- Stiffens the end of a folded steel channel that carries a mower's engine.
- Datum: the inner face of the channel's web, halfway up.
- Channel: 4 mm sheet, 80 high inside, flanges reaching 42 from the datum, inner bend radius 4, length 250.
- Two such channels, open sides outward, carry 50 kg on their top flanges.
- The engine runs at 2,280 rpm and shakes the mass sideways, across the webs.
- M8 nuts sit inside, 35 from each end of the channel, and need a spanner from the open side.
- One at each end of each channel: 1,200 a year.

Sideways, an open channel is only a thin web. Two webs, 250 × 4 mm and 88 high, give about 9,900 N/mm even with their flanges held perfectly. With 50 kg on top that rings near 70 Hz, and the engine shakes at 38 and 76 Hz. A plate across each end works in its own plane and moves that frequency well up.

The rib is 42 × 80 mm and fills the section out to the flange edges, so it can be welded to web and both flanges. Its two inner corners are cut off by 5 mm to clear the bends; a square corner would foul the 4 mm radius. It is 4 mm thick like the channel, which suits one weld setting. At the ends it stays clear of the nuts.

It is laser-cut S235, and the same either way up.

CAD program (FreeCAD, mm):

```python
"""Bearer rib. Closes an end of the channel; its origin is on the web, halfway up."""

import FreeCAD as App
import Part
from FreeCAD import Vector

PLATE = 4
DECK_Z = 216
ENGINE_Z = 310
ENGINE_PLATE = 6
BEARER_FLANGE = 46
BEARER_HEIGHT = ENGINE_Z - ENGINE_PLATE - DECK_Z

half, snipe = BEARER_HEIGHT / 2 - PLATE, PLATE + 1
side = [(0, half - snipe), (snipe, half), (BEARER_FLANGE - PLATE, half)]
points = [Vector(x, y, -PLATE / 2) for x, y in [*side, *((x, -y) for x, y in reversed(side))]]
rib = Part.Face(Part.makePolygon([*points, points[0]])).extrude(Vector(0, 0, PLATE))

result = rib
Part.show(result)
```
